A drone's arm folds by hand through 95 degrees about this shaft. Measured from its middle, two fixed blocks with 6.00 mm bores lie from 9 to 14 mm on either side and must not turn on it. Two moving cheeks with 5.00 mm bores lie from 14.5 to 16.5 mm; they must turn freely, keep a little side float and stay on. Each cheek pulls on the shaft with 341 N at full thrust. Two extension springs hook round the shaft 4.25 mm either side of the middle, with 0.5 mm wire, and must not wander. The yearly need is 9,000.

Free-cutting brass suits a small turned part that aluminium cheeks rub on. It is turned from bar in C360.

The seats are 6.02 mm, a 0.02 mm press in the blocks. Flanges of 8 mm meet the blocks' inner faces and set them 18 mm apart. The ends step down to 4.97 mm, so the cheeks turn with 0.03 mm of play. Each end stands 0.15 mm proud of its cheek and is tapped M3. A screw's head can then be tightened on the shaft without pinching the cheek.

The hooks sit in round grooves with a 5.4 mm root, cut in a 6.8 mm collar. That root is the weakest section. The cheek's 341 N acts 4 mm outside the block's middle, so the moment is 1,364 N mm, and on 15.5 mm³ it gives 88 MPa.

The model, in CadQuery:

```python
"""Pivot shaft."""

import math
import cadquery as cq

PIVOT_SCREW = 3
PIVOT_CORE = 2.5
THREAD_DEPTH, CORE_DEPTH, DRILL_POINT = 7, 8, 118  # blind tapped holes
BLOCK_T = 5
BLOCK_PITCH = 23
PIVOT_D, PIN_D, RUNNING_PLAY, PRESS = 6, 5, 0.03, 0.02  # the shaft in the blocks; its ends in the cheeks
SIDE_GAP, END_FLOAT = 0.5, 0.15  # the cheeks are free between blocks and pivot screws
CHEEK_T = 2
COLLAR_D = 6.8
COLLAR_FROM = 3
GUIDE_D = 8
GUIDE_W = 1.2
GROOVE_D, GROOVE_R, END_CHAMFER = 5.4, 1, 0.3
SPRING_PITCH = 8.5


def sin(degrees):
    return math.sin(math.radians(degrees))


def cos(degrees):
    return math.cos(math.radians(degrees))


BOTH = (1, -1)
BLOCK_OUT = (BLOCK_PITCH + BLOCK_T) / 2
BLOCK_IN = (BLOCK_PITCH - BLOCK_T) / 2
CHEEK_IN = BLOCK_OUT + SIDE_GAP
CHEEK_OUT = CHEEK_IN + CHEEK_T
PIVOT_END = CHEEK_OUT + END_FLOAT
PIN_JOURNAL = PIN_D - RUNNING_PLAY
GROOVES = [s * SPRING_PITCH / 2 for s in BOTH]


def spun(points):
    """A round body about z, from its half section (radius, z)."""
    return cq.Workplane("XZ").polyline(points).close().revolve(360, (0, 0, 0), (0, 1, 0))


def drilled_hole(d):
    """A blind hole that goes down from z = 0, with the drill's point."""
    point = d / 2 * cos(DRILL_POINT / 2) / sin(DRILL_POINT / 2)
    return spun([(0, 0), (d / 2, 0), (d / 2, -CORE_DEPTH), (0, -CORE_DEPTH - point)])


def tapped_hole(d, core):
    thread = cq.Workplane("XY").circle(d / 2).extrude(-THREAD_DEPTH)
    return drilled_hole(core).union(thread)


def spool_profile(waist, face, journal):
    """(radius, z) along a brass hinge shaft. From the middle: the waist, a collar for a spring's hook, a flange that faces the block, and the journal."""
    flange = face - GUIDE_W
    half = [(waist / 2, COLLAR_FROM - (COLLAR_D - waist) / 2), (COLLAR_D / 2, COLLAR_FROM), (COLLAR_D / 2, flange - (GUIDE_D - COLLAR_D) / 2),
            (GUIDE_D / 2, flange), (GUIDE_D / 2, face), (journal[0][0], face), *journal]
    return [(r, -z) for r, z in reversed(half)] + half


def pivot_profile():
    """The shaft is pressed into both blocks up to its flanges, and the cheeks turn on its ends."""
    seat, pin = (PIVOT_D + PRESS) / 2, PIN_JOURNAL / 2
    return spool_profile(PIVOT_D, BLOCK_IN, [(seat, BLOCK_OUT - seat + pin), (pin, BLOCK_OUT), (pin, PIVOT_END - END_CHAMFER), (pin - END_CHAMFER, PIVOT_END)])


profile = pivot_profile()
end = profile[-1][1]
hole = tapped_hole(PIVOT_SCREW, PIVOT_CORE).translate((0, 0, end))

piece = spun([(0, -end), *profile, (0, end)])
for z in GROOVES:
    groove = (
        cq.Workplane("XZ")
        .moveTo(GROOVE_D / 2 + GROOVE_R, z)
        .circle(GROOVE_R)
        .revolve(360, (0, 0, 0), (0, 1, 0))
    )
    piece = piece.cut(groove)

result = piece.cut(hole).cut(hole.mirror("XY"))
```
